Fifteen small joint drives move a walking robot's arms, ankles, neck and hips. Each needs a case. Distances run rearward from the driven link's face, in mm.

- Link plate: 33 bore, from 0.5 to 3.5; six M2 x 8 countersunk screws on a 38 circle, and a 2 mm dowel midway between two, at radius 19.
- Output bearing 20 x 31 x 5, starting at 1.5.
- In front of it turns a ring with a 26.2 neck and a 30.5 brim, whose back is at 0.35. Dust must stay out there.
- Steel ring gear, outside 32.08, from 6.5 to 15.6.
- Front bearing shield 37.06, from 14.6 to 16.8; stator 38, from 19.2 to 29.2; rear shield 39.06, from 31.6 to 35.2.
- A 42 mm cover closes the rear at 36.2.
- The drive slides into a half-round wall of radius 21.3.
- Peak torque 5 N·m; 11 W of heat; indoors.
- 12,000 a year.

The case must hold bearing, gear and motor on one axis and lead heat to the plate, so I turn it from 7075 and anodise it. All seats step down from the open rear, 39, 38.04, 37, 32 and 31.03 mm, so everything but the turning ring goes in from one end past a 0.2 mm lead-in. That ring's 30.5 brim can't pass the lip, so it goes on from the front.

The outside is 42 mm, which clears the wall by 0.3. That leaves 1.5 mm of metal at the rear and 5 mm round the ring gear, where the threads go. They are 6.5 mm deep and end at 10, before the bore widens at 14.6. At 5 N·m each screw's place carries 5 / (6 × 0.019) = 44 N.

The gear is 0.08 mm over its 32 mm seat and is shrunk in; a hot motor takes about 0.025 of that away. A 1 mm lip with a 26.5 bore backs the bearing, and leaves the turning ring a 0.15 mm gap as a labyrinth.

The model, in build123d:

```python
"""Small housing."""

import math
from types import SimpleNamespace
from build123d import *

BOND = 0.04  # play of a bonded seat
RETAIN = 0.03  # of a bearing in retaining compound
RUN = 0.04  # play of a running fit
LEAD = 0.3
SEAT_LEAD = 0.2
DOWEL, DOWEL_OUT = (2, 6), 1.5  # it sets a joint's zero, or locates a plate
BELOW = (Align.CENTER, Align.CENTER, Align.MAX)
ABOVE = (Align.CENTER, Align.CENTER, Align.MIN)
STAGE_RATIO = 4
RATIO = STAGE_RATIO ** 2
EFFICIENCY = 0.88  # each stage loses 2 % in its teeth and 4 % in its bushes
FACE_SCREWS = 6
HOUSING_DOWEL = 30
FACE_GAP = 0.5  # the housing's nose stands back from the output face
LIP = 1.0
CROSS_ROLLER_W, CARRIER_COLLAR = 5, 0.8
BUSH_PROUD, END_PLAY, WASHER_T = 0.15, 0.05, 0.2  # a planet's bush stands out of both its faces, so the teeth rub on nothing
WINDING, WINDING_GAP = 2.0, 0.4  # end windings
WEB, SHIELD_RIM = 1.0, (1.2, 2.2)  # of the shields; the front shield's rim, thick and long
RECESS = 2.6  # room for chips and encoders under the driver board
BOARD_T = 1.0
PLUG_ROOM = 3.8
MAGNET_T, MAGNET_GAP = 1.2, 0.4  # to the board, and to the code wheel
SHIELD_LIP = 0.5  # behind a rotor bearing


def stage(width, pin, press, bush, z):
    """A planetary stage whose carrier's face is at z: its planets' width, pins and bushes.
    The pins are needle rollers, true to 0.002 and never longer than their size; their holes are reamed smaller by press."""
    length = width + 2 * BUSH_PROUD
    return SimpleNamespace(width=width, pin=pin, hole=pin[0] - press, bush=bush, length=length, z=z, planet_z=z + END_PLAY + BUSH_PROUD, end=z + length + 2 * END_PLAY)


def drive_size(**sizes):
    """A module's sizes, with the stations along its axis worked out from them."""
    m = SimpleNamespace(**sizes)
    m.ring_teeth = (STAGE_RATIO - 1) * m.teeth
    m.ring_module = m.module + m.closure / m.ring_teeth
    m.orbit = m.module * m.teeth
    m.mount_z = FACE_GAP + m.plate
    m.bearing_z = FACE_GAP + LIP
    m.ring_z = m.bearing_z + CROSS_ROLLER_W
    m.output = stage(*m.output, m.ring_z + CARRIER_COLLAR)
    m.input = stage(*m.input, m.output.end + m.disc)
    m.output.pin_z, m.input.pin_z = m.output.end - 2 * END_PLAY - m.output.pin[1], m.output.end
    m.front_z = m.input.end + WASHER_T
    m.stack_z = m.front_z + WEB + WINDING_GAP + WINDING
    m.rear_z = m.stack_z + m.stack + WINDING + WINDING_GAP
    m.board_z = m.rear_z + WEB + RECESS
    m.cover_z = m.board_z + BOARD_T
    m.length = m.cover_z + PLUG_ROOM + WEB
    m.boss = SHIELD_LIP + m.rotor_bearing[2]
    m.shield_d = m.stator - 1
    m.rear_d = m.stator + 1
    m.board_d = m.rear_d - 0.6
    m.cover_r = m.rear_d / 2 - 2.4
    m.phase_r = m.stator / 2 - 3
    m.race = (m.bearing[0] + m.bearing[1]) / 2
    m.lip = m.race + 1
    m.tube_bore, m.spigot, m.tube = m.tube
    m.tube_end = m.board_z - MAGNET_GAP
    m.magnet_z = m.tube_end - MAGNET_T
    m.shaft_end = m.magnet_z - MAGNET_GAP
    m.code_z = m.rear_z + WEB - SHIELD_LIP
    m.seal_z = m.front_z + SUN_SPIGOT
    m.rim_mouth = m.board_d / 2 - 5  # a socket's mouth, from the axis
    m.rated = round(m.motor * RATIO * EFFICIENCY, 1)
    return m


SUN_SPIGOT = 11
SMALL = drive_size(name="Small", d=42, nose=33, plate=3, mount_screw=2, mount_circle=38, out_screw=2.5, out_circle=14.5, pilot=8, dowel_r=8.3,
                   mount_depth=6.5, out_depth=6, bearing=(20, 31),
                   module=0.3, teeth=27, ring=32, closure=0.02, output=(3, (2.5, 9.8), 0.02, 4), input=(1.7, (2.5, 4.8), 0.02, 4), disc=2.8, washer=(13, 19), hub=7.2, sun_bore=5.7,
                   stator=38, stack=10, air=25, rotor_bore=19, rotor_bearing=(10, 15, 4), tube=(4.3, 5, 5.4), guide=(4.2, 6.8, 9), magnet=10, code_r=7.95,
                   ways=4, bore_mouth=None, tie_r=10.5, motor=0.175, peak=5)


def polar(radius, angle):
    return (radius * math.cos(math.radians(angle)), radius * math.sin(math.radians(angle)))


def circle_of(diameter, count=FACE_SCREWS, start=0):
    return [polar(diameter / 2, start + 360 * k / count) for k in range(count)]


def half_section(points):
    """A face to revolve about z, from its (radius, z) corners."""
    with BuildSketch(Plane.XZ) as section_:
        Polygon(*points, align=None)
    return section_.sketch


def pin_holes(places, d=DOWEL[0], depth=DOWEL[1] - DOWEL_OUT):
    """Blind reamed holes, each with its drill's point."""
    with Locations(*places):
        Cylinder(d / 2, depth, align=BELOW, mode=Mode.SUBTRACT)
    with Locations(*[at * Pos(0, 0, -depth) for at in places]):
        Cone(0, d / 2, 0.3 * d, align=BELOW, mode=Mode.SUBTRACT)


def housing_dowel(m):
    return Pos(*polar(m.mount_circle / 2, HOUSING_DOWEL), m.mount_z) * Rot(180, 0, 0)


def housing_outside(m):
    return [(m.nose / 2 - LEAD, FACE_GAP), (m.nose / 2 - RUN / 2, FACE_GAP + LEAD), (m.nose / 2 - RUN / 2, m.mount_z), (m.d / 2 - LEAD, m.mount_z), (m.d / 2, m.mount_z + LEAD), (m.d / 2, m.cover_z)]


def housing_inside(m):
    """From the open rear to the lip: seats of rear shield, stator, front shield, ring gear and output bearing, each with its lead-in."""
    steps = [(m.rear_d, m.rear_z), (m.stator + BOND, m.stack_z), (m.shield_d, m.front_z + WEB - SHIELD_RIM[1]), (m.ring, m.ring_z - 0.1), (m.bearing[1] + RETAIN, m.bearing_z), (m.lip, FACE_GAP)]
    points, z = [], m.cover_z
    for d, floor in steps:
        points += [(d / 2 + SEAT_LEAD, z), (d / 2, z - SEAT_LEAD), (d / 2, floor)]
        z = floor
    return points


m = SMALL

with BuildPart() as housing:
    revolve(half_section(housing_outside(m) + housing_inside(m)), Axis.Z)
    with Locations(*[(x, y, m.mount_z) for x, y in circle_of(m.mount_circle)]):
        Cylinder(m.mount_screw / 2, m.mount_depth, align=ABOVE, mode=Mode.SUBTRACT)
    pin_holes([housing_dowel(m)])

result = housing.part
```
